This gear makes the last step before a mini servo's output wheel and sees the highest torque of the intermediate gears. Datum: its lower thrust face, which is the 1.8 mm end ring of another gear turning on the same pin.

- Pin: 1.0 mm, hardened steel, fixed.
- Input at 6.3 mm centres: acetal pinion, 8 teeth, module 0.35, shift 0.5, from -0.25 to 3.5 mm. Ratio 28:8.
- Output at 7.9 mm centres on the opposite side: acetal wheel, 18 teeth, module 0.6, shift 0.02, from 3.7 to 8.3 mm, lowered on last. Ratio 18:8.
- Below that wheel its shaft is 5.2 mm thick and must be cleared.
- Fixed socket above, at 8.65 mm.
- 88 mN m at stall, 169 rpm, greased, possibly moist.
- Yearly need: 100,000.

At stall the wheel's teeth carry 88/4.9 = 18 N on module 0.35. Their roots are estimated at 74 to 79 MPa. That rules out acetal, which yields at 65 MPa, and plain moist PA6 at 45. PA6-GF30 holds about 100 MPa when moist, and it mates with acetal on both sides.

The wheel has 28 teeth, a 3.4 mm face and tips at 10.16 mm, which clear the output's shaft by 0.2 mm. The pinion has eight teeth of module 0.6 and carries 88/2.4 = 37 N. It is 5.1 mm long, so it covers nearly all of the output wheel's face.

A solid wheel this thick would sink as it cools, so a ring 1.8 mm deep is cored out of its underside, between a 3.2 mm hub and the rim. The gate sits in that ring, off the thrust faces. The pinion's end is coned by 0.35 mm to lead the output wheel in.

The part in CadQuery (millimetres):

```python
"""Third gear."""

import math
import cadquery as cq

DRAFT = 0.5
LEAD_IN = 0.3
LEAD_IN_ANGLE = 30


class Teeth:
    def __init__(self, module, count, shift, tip_d, root_d, thinning):
        self.module, self.count, self.shift = module, count, shift
        self.tip_d, self.root_d, self.thinning = tip_d, root_d, thinning


PRESSURE_ANGLE = 20
THIRD_WHEEL = Teeth(0.35, 28, -0.5, 10.16, 8.66, 0.03)
THIRD_PINION = Teeth(0.6, 8, 0.15, 6.28, 3.78, 0)
GEAR_BORE = 1.03  # bores and journals of the gears are held to 0.02, on ground steel that is corrected after the first shots
CONE_INSET, CONE_DROP = 0.05, 0.35
THIRD_FACE, THIRD_H, THIRD_HUB_D, THIRD_CORE_D, THIRD_CORE_DEPTH = 3.4, 8.5, 3.2, 6.6, 1.8


def polar(r, angle):
    return (r * math.cos(angle), r * math.sin(angle))


def toothed(z, teeth, index=0):
    """Involute outline with round roots; one tooth points index pitches past +y."""
    alpha = math.radians(PRESSURE_ANGLE)
    pitch_r = teeth.module * teeth.count / 2
    base_r, tip_r, root_r = pitch_r * math.cos(alpha), teeth.tip_d / 2, teeth.root_d / 2
    start_r = max(base_r, root_r + teeth.module / 2)
    thickness = teeth.module * (math.pi / 2 + 2 * teeth.shift * math.tan(alpha)) - teeth.thinning

    def half_angle(r):
        roll = math.acos(base_r / r)
        return thickness / (2 * pitch_r) + math.tan(alpha) - alpha - math.tan(roll) + roll

    radii = [start_r + (tip_r - start_r) * (k / 4) ** 1.5 for k in range(5)]
    step = 2 * math.pi / teeth.count
    first = math.pi / 2 + index * step
    outline = cq.Workplane("XY", origin=(0, 0, z)).moveTo(*polar(start_r, first - half_angle(start_r)))
    for k in range(teeth.count):
        middle = first + k * step
        rising = [polar(r, middle - half_angle(r)) for r in radii]
        falling = [polar(r, middle + half_angle(r)) for r in reversed(radii)]
        outline = (
            outline.spline(rising[1:], includeCurrent=True)
            .threePointArc(polar(tip_r, middle), falling[0])
            .spline(falling[1:], includeCurrent=True)
            .threePointArc(polar(root_r, middle + step / 2), polar(start_r, middle + step - half_angle(start_r)))
        )
    return outline.close()


def coned_pinion(teeth, bottom, top, index=0):
    """A pinion whose end falls away from just inside the roots: that leads the next wheel into mesh, and leaves a plain ring to take the thrust."""
    ring_r, tip_r = teeth.root_d / 2 - CONE_INSET, teeth.tip_d / 2 + CONE_INSET
    cone = (
        cq.Workplane("XZ")
        .polyline([(ring_r, top), (tip_r, top - CONE_DROP), (tip_r, top)])
        .close()
        .revolve(360, (0, 0, 0), (0, 1, 0))
    )
    return toothed(bottom, teeth, index).extrude(top - bottom).cut(cone)


pinion = coned_pinion(THIRD_PINION, THIRD_FACE, THIRD_H, 0.5)

lean = THIRD_CORE_DEPTH * math.tan(math.radians(2 * DRAFT))
core = (
    cq.Workplane("XZ")
    .polyline([
        (THIRD_HUB_D / 2, 0),
        (THIRD_CORE_D / 2, 0),
        (THIRD_CORE_D / 2 - lean, THIRD_CORE_DEPTH),
        (THIRD_HUB_D / 2 + lean, THIRD_CORE_DEPTH),
    ])
    .close()
    .revolve(360, (0, 0, 0), (0, 1, 0))
)

mouth_d = GEAR_BORE + 2 * LEAD_IN * math.tan(math.radians(LEAD_IN_ANGLE))
result = (
    toothed(0, THIRD_WHEEL)
    .extrude(THIRD_FACE)
    .union(pinion)
    .cut(core)
    .faces("<Z")
    .workplane(origin=(0, 0, 0))
    .cskHole(GEAR_BORE, mouth_d, 2 * LEAD_IN_ANGLE)
)
```
